The launcher forearm of a toy robot twists by hand at the elbow, 45 degrees each way, and should stay where it is put. Your part is the back half of the upper arm above it. Origin: the elbow axis, 0.3 mm above the forearm's floor.

That floor lies from 0.3 to 3.05 mm down and has a 20.4 mm hole. An 18 × 1.5 O-ring is available. Below the floor, behind the axis, two ribs have their inner faces 14.55 mm to each side. Round the arm the forearm has a lip, 31 mm inside and 2.4 mm high.

Upward, a shoulder shell holds the arm in a 35.3 mm round opening. Its axis passes 11.7 mm inward and 26.5 up, and runs outward and 40.5 degrees down. A tube of that shell, 7.6 mm in diameter at the parting face and 8 mm at the arm's wall, crosses 18.5 mm inward, 32.1 up. The front half has a 4.6 mm spigot with a screw pilot 1.5 mm inward, 11 up.

A push of 5 N may act at the muzzle, 116 mm down. Visible, silver; 60,000 a year.

Two round joints at an angle, with a short arm between them: that is the whole form. The half is moulded in ABS, 1.8 mm thick, and sprayed silver.

At the bottom is half a 20 mm spigot with an 18 mm groove. The O-ring has 1.2 mm of room in the forearm's hole and is squeezed by a fifth, which gives the friction. A 26 mm flange under the floor carries the forearm. The spigot is hollow, 14.8 mm inside. The muzzle's push bends it with 5 × 116 = 580 N mm, under 2 MPa at the groove if both halves act as one.

The stop lug is on this half, since the ribs are behind. It is 7 mm wide and reaches 17 mm from the axis, so it meets a rib after 45 degrees: (17 + 3.5) × 0.707 = 14.5 mm.

At the top, half a 35 mm sleeve fits the shoulder shell. An 8.2 mm hole lets the shell's tube through and so keys the arm. One screw in a sunk well closes the two halves.

CAD program (build123d, mm):

```python
"""Right upper arm back."""

import math
from bisect import bisect
from functools import cache
from itertools import accumulate
from build123d import *

ELBOW_X = 102.5
ELBOW_DROP = 35.5
ELBOW_SPLAY = 8.5
WALL = 1.8
DRAFT = 0.6
SKIN_DRAFT = 1.5
END_DRAFT = 0.8
FIT = 0.1
ARCH_STEPS, LOFT_ROWS = 12, 22
DEEP, FAR = 48, 400  # beyond every wall; beyond every piece
PILOT_D = 2.15
CLEAR_D = 2.8
BOSS_D, BOSS_WALL, WELL_D, SCREW_SEAT, PILOT_DEPTH = 5.4, 1.1, 5.4, 3, 11
SPIGOT_D = 4.6
SPIGOT_H = 1
WELL_TUBE = WELL_D + 2 * BOSS_WALL
SWIVEL_R, SWIVEL_BORE, SWIVEL_FLOOR, SWIVEL_FLANGE_R, SWIVEL_END = 10, 7.4, 3.3, 13, 5.6
RING_BORE = 18
LUG_HALF, LUG_R = 3.5, 17
ARMOUR_SCREWS = ((79.5, -6.5), (70, 22), (65.5, -24))
UPPER_ARM = ((0.2, -14.5, 14, 14, 14, 2.1), (8, -15.3, 12.8, 14.2, 14.2, 2.1), (16, -17, 10.5, 14.5, 14.5, 2.1), (25, -20, 6.2, 14.5, 14.5, 2.1), (33, -19, 1.4, 12, 12, 2.1), (37, -15, -2.5, 7, 7, 2.1))
SLEEVE_AT, SLEEVE_TILT, SLEEVE_R, SLEEVE_IN, SLEEVE_OUT = (87, -11), 32, 17.5, 14.5, 3.4
UPPER_ARM_SCREWS = ((-1.5, 11),)


def FRONT(u, v, w):
    return Vector(u, -w, v)


def BACK(u, v, w):
    return Vector(u, w, v)


def INNER(u, v, w):
    return Vector(-w, u, v)


BOTH = FRONT, BACK


def tan(degrees):
    return math.tan(math.radians(degrees))


def polar(radius, degrees, centre=(0, 0)):
    return centre[0] + radius * math.cos(math.radians(degrees)), centre[1] + radius * math.sin(math.radians(degrees))


@cache
def spread(rows, count):
    """Rows at even steps, on curves that pass through the given ones and never overshoot them."""
    steps = [math.hypot(b[0] - a[0], max(abs(q - p) for p, q in zip(a[1:5], b[1:5]))) for a, b in zip(rows, rows[1:])]
    rates = [[(q - p) / h for p, q in zip(a, b)] for a, b, h in zip(rows, rows[1:], steps)]
    slopes = [rates[0], *([2 * p * q / (p + q) if p * q > 0 else 0 for p, q in zip(a, b)] for a, b in zip(rates, rates[1:])), rates[-1]]
    out = []
    for i in range(count):
        s, k = i * sum(steps) / (count - 1), 0
        while k < len(steps) - 1 and s > steps[k]:
            s, k = s - steps[k], k + 1
        t, h = s / steps[k], steps[k]
        out.append(tuple((1 + 2 * t) * (1 - t) ** 2 * a + t * (1 - t) ** 2 * h * p + t * t * (3 - 2 * t) * b + t * t * (t - 1) * h * q
                         for a, b, p, q in zip(rows[k], rows[k + 1], slopes[k], slopes[k + 1])))
    return out


def row_at(rows, v, sunk=0):
    """The section at v of the face that lies `sunk` under the skin, or above it if negative."""
    fine = spread(rows, 600)
    k = min(max(bisect(fine, (v,)), 1), len(fine) - 1)
    share = min(max((v - fine[k - 1][0]) / (fine[k][0] - fine[k - 1][0]), 0), 1)
    here = (v, *(p + (q - p) * share for p, q in zip(fine[k - 1][1:], fine[k][1:])))
    near = [r for r in fine if abs(r[0] - v) <= abs(sunk) + 1e-9] + [here] * (rows[0][0] <= v <= rows[-1][0])
    pick = min if sunk > 0 else max
    ball = lambda r: math.copysign(math.sqrt(max(sunk ** 2 - (r[0] - v) ** 2, 0)), sunk)
    return (v, *(way * pick(way * r[i] - ball(r) for r in near) for i, way in ((1, -1), (2, 1), (3, 1), (4, 1))), here[5])


def arch(place, u0, u1, high, n, lean, foot):
    """Half a superellipse of fullness n, from w = -foot up to high, whose flanks lean in for draft."""
    middle, half, rise = (u0 + u1) / 2, (u1 - u0) / 2, high + foot
    lean = min(lean * rise, 0.5 * half)
    fine = []
    for k in range(201):
        c, s = math.cos(k * math.pi / 200), math.sin(k * math.pi / 200) * (0 < k < 200)
        fine.append((middle + (half - lean * s ** (2 / n)) * math.copysign(abs(c) ** (2 / n), c), rise * s ** (2 / n) - foot))
    run = [0, *accumulate(math.hypot((b[0] - a[0]) / half, (b[1] - a[1]) / rise) for a, b in zip(fine, fine[1:]))]
    points = [place(*fine[0])]
    for k in range(1, ARCH_STEPS):
        i = bisect(run, s := run[-1] * k / ARCH_STEPS) - 1
        points.append(place(*(p + (q - p) * (s - run[i]) / (run[i + 1] - run[i]) for p, q in zip(fine[i], fine[i + 1]))))
    points.append(place(*fine[-1]))
    ways = [(place(-lean, way * rise) - place(0, 0)) * (run[-1] / ARCH_STEPS) for way in (1, -1)]
    return Edge.make_spline(points, ways, parameters=list(range(ARCH_STEPS + 1)), scale=False)


def sections(rows, sunk, open_ends):
    """The rows to loft through; a room runs out past an open end."""
    first, last = rows[0][0], rows[-1][0]
    low, high = (first if open_ends[0] else first + sunk), (last if open_ends[1] else last - sunk)
    out = [row_at(rows, low + (r[0] - first) * (high - low) / (last - first), sunk) for r in spread(rows, LOFT_ROWS)]
    for k, way, is_open in ((0, -1, open_ends[0]), (-1, 1, open_ends[1])):
        out[k] = (out[k][0] + way * sunk * is_open, *out[k][1:])
    return spread(tuple(out), LOFT_ROWS) if sunk else out


@cache
def body(side, rows, sunk=0, open_ends=(False, False), foot=0.5):
    """One half of a smooth body through rows (v, u0, u1, front, back, fullness), drafted all round and reaching a little past the parting face; or BOTH halves as one."""
    rows, wires = sections(rows, sunk, open_ends), []
    for k, (v, u0, u1, front, back, n) in enumerate(rows):
        a, b = rows[max(k - 1, 0)], rows[min(k + 1, len(rows) - 1)]
        lean = tan(SKIN_DRAFT) * min(math.hypot(1, max(abs(b[1] - a[1]), abs(b[2] - a[2])) / (b[0] - a[0])), 3)
        if side is BOTH:
            wires.append(Wire([arch(lambda u, w: half(u, v, w), u0, u1, high, n, lean, 0) for half, high in zip(BOTH, (front, back))]))
            continue
        tilt = tan(END_DRAFT) * (1 - 2 * k / (len(rows) - 1))
        curve = arch(lambda u, w: side(u, v + tilt * w, w), u0, u1, front if side in (FRONT, INNER) else back, n, lean, foot + 0.2 * max(sunk, 0))
        wires.append(Wire([curve, Edge.make_line(curve @ 1, curve @ 0)]))
    return Solid.make_loft(wires)


def outline(side, corners, w, grow=0):
    """A closed outline at height w through corners (u, v) or (u, v, radius), grown all round."""
    points = [Vector(*c[:2]) for c in corners]
    hand = math.copysign(1, sum(a.cross(b).Z for a, b in zip(points, points[1:] + points[:1])))
    bends = []
    for k, p in enumerate(points):
        come, go = (p - points[k - 1]).normalized(), (points[(k + 1) % len(points)] - p).normalized()
        normals = Vector(come.Y + go.Y, -come.X - go.X) * hand
        p = p + normals * (grow / (1 + come.dot(go)))
        if len(corners[k]) == 2:
            bends.append([p])
            continue
        radius = max(corners[k][2] + grow * math.copysign(1, come.cross(go).Z * hand), 0.1)
        turn = math.acos(come.dot(go)) / 2
        bends.append([p - come * radius * math.tan(turn), p + (go - come).normalized() * radius * (1 / math.cos(turn) - 1), p + go * radius * math.tan(turn)])
    bends = [[side(p.X, p.Y, w) for p in bend] for bend in bends]
    edges = []
    for bend, following in zip(bends, bends[1:] + bends[:1]):
        edges += [Edge.make_three_point_arc(*bend)] if len(bend) == 3 else []
        edges.append(Edge.make_line(bend[-1], following[0]))
    return Wire(edges)


def prism(side, corners, w0, w1, draft=DRAFT, grow=0):
    """The outline drawn from w0 to w1. It narrows on the way by the draft, or widens if that is negative."""
    return Solid.make_loft([outline(side, corners, w0, grow), outline(side, corners, w1, grow - abs(w1 - w0) * tan(draft))], ruled=True)


def oblong(u0, u1, v0, v1, radius=0):
    return [(u, v, radius) if radius else (u, v) for u, v in ((u0, v0), (u1, v0), (u1, v1), (u0, v1))]


def post(side, at, diameter, w0, w1, draft=DRAFT):
    """A round post or hole, of that diameter at w0, that narrows toward w1 by the draft."""
    plane, length = Plane(side(*at, w0), z_dir=side(0, 0, w1 - w0), x_dir=side(*polar(1, 37), 0)), abs(w1 - w0)
    if draft:
        return Solid.make_cone(diameter / 2, diameter / 2 - length * tan(draft), length, plane)
    return Solid.make_cylinder(diameter / 2, length, plane)


def turned(profile, axis=Axis.Z, seam=(3, 4, 5)):
    """A profile of (radius, distance along the axis) or (radius, distance, fillet), turned about the axis. A cone ends in a small flat."""
    flat = lambda tip, next_to: [(1, tip[1])] if tip[0] == 0 and tip[1] != next_to[1] else []
    profile = [profile[0], *flat(*profile[:2]), *profile[1:-1], *flat(*profile[:-3:-1]), profile[-1]]
    outward = axis.direction.cross(Vector(seam)).cross(axis.direction).normalized()
    place = lambda r, along, _: axis.position + outward * r + axis.direction * along
    return Solid.revolve(Face(outline(place, profile, 0)), 360, axis)


def below(side, w=0):
    """All that lies under the height w."""
    return prism(side, oblong(-FAR, FAR, -FAR, FAR), w, w - FAR, 0)


def bosses(side, places):
    return [post(side, at, BOSS_D, -2, DEEP, -DRAFT) for at in places]


def spigots(side, places):
    return [post(side, at, SPIGOT_D, 0.5, -SPIGOT_H) for at in places]


def pilots(side, places, depth=PILOT_DEPTH):
    return [post(side, at, PILOT_D, -SPIGOT_H - 0.1, depth) for at in places]


def well_tubes(side, places, draft=DRAFT):
    return [post(side, at, WELL_TUBE, -2, DEEP, -draft) for at in places]


def wells(side, places, draft=DRAFT):
    return [post(side, at, WELL_D, SCREW_SEAT, DEEP + 5, -draft) for at in places]


def screw_ways(side, places):
    profile = [(0, -1), (SPIGOT_D / 2 + FIT, -1), (SPIGOT_D / 2 + FIT, SPIGOT_H), (CLEAR_D / 2, SPIGOT_H), (CLEAR_D / 2, SCREW_SEAT + 1), (0, SCREW_SEAT + 1)]
    return [turned(profile, Axis(side(*at, 0), side(0, 0, 1))) for at in places]


def swivel_spigot(top):
    groove, ring = RING_BORE / 2, -SWIVEL_FLOOR / 2
    return turned([(0, top), (SWIVEL_R, top), (SWIVEL_R, ring + 1.1), (groove, ring + 1), (groove, ring - 1), (SWIVEL_R, ring - 1.1), (SWIVEL_R, -SWIVEL_FLOOR - 0.15),
                   (SWIVEL_FLANGE_R, -SWIVEL_FLOOR - 0.3), (SWIVEL_FLANGE_R, -SWIVEL_END + 0.3), (0, -SWIVEL_END - 0.4)])


def swivel_way(top, grow=0):
    return turned([(0, top + grow), (SWIVEL_BORE + grow, top + grow), (SWIVEL_BORE + grow, -SWIVEL_END - 3), (0, -SWIVEL_END - 3)])


def swivel_lug():
    return prism(BACK, oblong(-LUG_HALF, LUG_HALF, -SWIVEL_END + 0.45, -SWIVEL_FLOOR - 0.45), LUG_R, SWIVEL_R - 0.7, -DRAFT)


ELBOW = Location((ELBOW_X, 0, -ELBOW_DROP), (0, -ELBOW_SPLAY, 0))


def sleeve(sunk=0, inward=SLEEVE_IN, outward=SLEEVE_OUT):
    axis = Axis(FRONT(*SLEEVE_AT, 0), FRONT(*polar(1, -SLEEVE_TILT), 0))
    return turned([(0, -inward - 0.5 + sunk), (SLEEVE_R - sunk, -inward + sunk), (SLEEVE_R - sunk, outward - sunk, 2.6 - max(sunk, 0)), (0, outward + 0.5 - sunk)], axis)


@cache
def upper_arm(side, sunk=0):
    """In the elbow's axes."""
    return body(side, UPPER_ARM, sunk) + sleeve(sunk).moved(ELBOW.inverse())


def upper_arm_hole(side, grow=0):
    """The shoulder shell's screw boss (in front) or tube (behind) passes through it."""
    return post(side, ARMOUR_SCREWS[0], (BOSS_D if side is FRONT else WELL_TUBE) + 2 * (FIT + grow), -2, DEEP, -DRAFT).moved(ELBOW.inverse())


def upper_arm_half(side):
    with BuildPart() as room:
        add([upper_arm(side, WALL), swivel_way(4)])
        add((bosses if side is FRONT else well_tubes)(side, UPPER_ARM_SCREWS), mode=Mode.SUBTRACT)
    with BuildPart() as half:
        add([upper_arm(side), swivel_spigot(1)])
        add(below(side), mode=Mode.SUBTRACT)
        add(room.part, mode=Mode.SUBTRACT)
        add(upper_arm_hole(side), mode=Mode.SUBTRACT)
        if side is FRONT:
            add(spigots(side, UPPER_ARM_SCREWS))
            add(pilots(side, UPPER_ARM_SCREWS), mode=Mode.SUBTRACT)
        else:
            add(swivel_lug())
            add(wells(side, UPPER_ARM_SCREWS), mode=Mode.SUBTRACT)
            add(screw_ways(side, UPPER_ARM_SCREWS), mode=Mode.SUBTRACT)
    return half.part


@cache
def make_left_upper_arm_back():
    return upper_arm_half(BACK)


piece = make_left_upper_arm_back()

with BuildPart() as twin:
    add(piece)
    mirror(about=Plane.YZ, mode=Mode.REPLACE)

result = twin.part
```
